Wanted: the blade of a two-blade, 178 mm drone propeller with 3.5 inch pitch that turns anticlockwise seen from above, gives 7 N with its partner at 14,000 rpm, holds at the 17,000 rpm or so of full throttle on a charged pack, and folds away when it hits a twig. It pivots 12.5 mm from the propeller's axis on a brass bush 4 mm across, between two flat hub faces 4.8 mm apart, and must swing freely there so that rotation pulls it straight. The hub's middle is a cylinder 13 mm across, on which the blade should stop squarely after folding 95 degrees either way. It flies outdoors from 0 to 40 °C, is replaced often and so must be cheap; 800 a year go into new aircraft, and spares come on top.

A cheap, twisted part that is replaced often is worth a mould. Nylon with 30 percent glass is stiff enough to keep its pitch and tough enough for twigs.

- **Pull:** at about 3.3 g, with its centre of mass 40 mm out, the blade pulls with 0.0033 x 0.040 x 1466², or some 280 N, at 14,000 rpm, and with 0.0033 x 0.040 x 1780², or some 420 N, at 17,000 rpm.
- **Eye:** 11.2 mm across, 4.5 mm thick, with a 4.2 mm bore. The two sides of the bore give 7 x 4.5 mm, so the mean stress at 17,000 rpm is 13 MPa. I estimate a peak of 57 MPa at the bore's edge, over half of the 100 MPa or so at which this nylon breaks when moist. That is to be tested, behind a guard and at 20,000 rpm, before a blade flies. It has 0.3 mm of play between the hub's faces and 1 degree of draft.
- **Aerofoil:** flat-bottomed, 22 mm wide at a radius of 33 mm and narrowing to the tip. At 73 mm it stands at 11 degrees: 2π x 73 x tan 11° is 89 mm, or 3.5 inches. The edges keep a land of 0.6 mm or more, so the mould fills.
- **Root:** two shoulders meet the hub's cylinder squarely at 95 degrees.

The part in build123d (millimetres):

```python
"""Blade CCW."""

import functools
import math
from build123d import *

SECTIONS = 20  # of each loft
PROP_D = 178
PIVOT_R = 12.5
HUB_BOSS_D = 13
EYE_D, EYE_T, EYE_BORE, EYE_DRAFT = 11.2, 4.5, 4.2, 1  # the blade pulls 420 N at 17,000 rpm, which is some 57 MPa at the side of the bore
BLADE_ROWS = [
    (PIVOT_R, 8, -8, 0, 2.6, 0.2), (17, 8.1, -8.1, 0, 2.6, 0.2), (21, 8.5, -8.9, 6, 1.8, 0.9), (26, 9.5, -10.3, 15, 0.9, 1.6),
    (33, 10.6, -11.4, 17, 0.7, 1.6), (43, 9.8, -11.2, 16, 0.7, 1.4), (57, 8.5, -10, 14, 0.6, 1.2), (73, 7, -8.4, 11, 0.6, 0.9),
    (PROP_D / 2, 5.2, -6.4, 9, 0.6, 0.6),
]
TIP_R = 3
FOLD, STOP_ANGLE, STOP_ROOT_R = 95, 40, 2  # folded so far either way, a shoulder of the root meets the hub's boss squarely


def sin(degrees):
    return math.sin(math.radians(degrees))


def cos(degrees):
    return math.cos(math.radians(degrees))


def outline(corners):
    """A face through corners (u, v, radius)."""
    with BuildSketch() as sketch:
        Polygon(*[corner[:2] for corner in corners], align=None)
        for u, v, radius in corners:
            if radius:
                fillet(sketch.vertices().sort_by_distance((u, v, 0))[0], radius)
    return sketch.sketch


def even(rows, count):
    """Rows of numbers at even steps of the first, on smooth curves through the given rows that never overshoot them."""
    rates = [[(v - u) / (b[0] - a[0]) for u, v in zip(a, b)] for a, b in zip(rows, rows[1:])]
    slopes = [rates[0], *([2 * p * q / (p + q) if p * q > 0 else 0 for p, q in zip(a, b)] for a, b in zip(rates, rates[1:])), rates[-1]]
    steps = []
    for i in range(count):
        at = rows[0][0] + (rows[-1][0] - rows[0][0]) * i / (count - 1)
        k = max(j for j, row in enumerate(rows[:-1]) if row[0] <= at)
        h = rows[k + 1][0] - rows[k][0]
        t = (at - rows[k][0]) / h
        steps.append([(1 + 2 * t) * (1 - t) ** 2 * a + t * (1 - t) ** 2 * h * p + t * t * (3 - 2 * t) * b + t * t * (t - 1) * h * q
                      for a, b, p, q in zip(rows[k], rows[k + 1], slopes[k], slopes[k + 1])])
    return steps


def blade_point(y, z, pitch):
    """A point of a blade's section, pitched about the blade's axis."""
    return (y * cos(pitch) - z * sin(pitch), y * sin(pitch) + z * cos(pitch))


def blade_chord(lead, trail, pitch, camber):
    """The middles of a section's two edges."""
    return [Vector(blade_point(y, -camber / 2, pitch)) for y in (lead, trail)]


def blade_section(radius, lead, trail, pitch, edge, camber):
    """A flat-bottomed aerofoil with a land at each edge."""
    front, rear = blade_chord(lead, trail, pitch, camber)
    land, rise = Vector(0, edge / 2), Vector(blade_point(0, camber, pitch))
    with BuildLine() as section:
        Polyline(front + land, front - land, rear - land, rear + land)
        Bezier(rear + land, rear + (front - rear) * 0.55 + land + rise, rear + (front - rear) * 0.9 + land + rise * 1.6, front + land)
    return Plane.YZ.offset(radius - PIVOT_R) * section.wire()


@functools.cache
def make_blade_ccw():
    """Along +x from its pivot, with the leading edge at +y."""
    boss = Vector(-cos(FOLD), sin(FOLD)) * PIVOT_R  # where the hub's middle lies when the blade is folded
    along = Vector(cos(STOP_ANGLE), sin(STOP_ANGLE))
    touch = boss + Vector(along.Y, -along.X) * HUB_BOSS_D / 2
    neck, shoulder = touch - along * (touch.X / along.X), touch + along * 8
    _, lead, trail, *_ = BLADE_ROWS[-1]
    tip = PROP_D / 2 - PIVOT_R
    with BuildSketch() as plan:  # trims the loft: the two shoulders at the root, and the tip's corners
        add(outline([(0, neck.Y, 0), (shoulder.X, shoulder.Y, 0), (tip / 2, 16, 0), (tip, lead + 0.3, TIP_R), (tip, trail - 0.3, TIP_R), (tip / 2, -16, 0), (shoulder.X, -shoulder.Y, 0), (0, -neck.Y, 0)]))
        Circle(EYE_D / 2 - 0.2)
        fillet(plan.vertices().filter_by_position(Axis.X, 0.1, EYE_D / 2), STOP_ROOT_R)
    with BuildPart() as blade:
        add(Solid.make_loft([blade_section(*row) for row in even(BLADE_ROWS, SECTIONS)]))
        extrude(plan.sketch, amount=10, both=True, mode=Mode.INTERSECT)
        with BuildSketch():
            Circle(EYE_D / 2)
        extrude(amount=EYE_T / 2, both=True, taper=EYE_DRAFT)
        Hole(EYE_BORE / 2)
    return blade.part


result = make_blade_ccw()
```
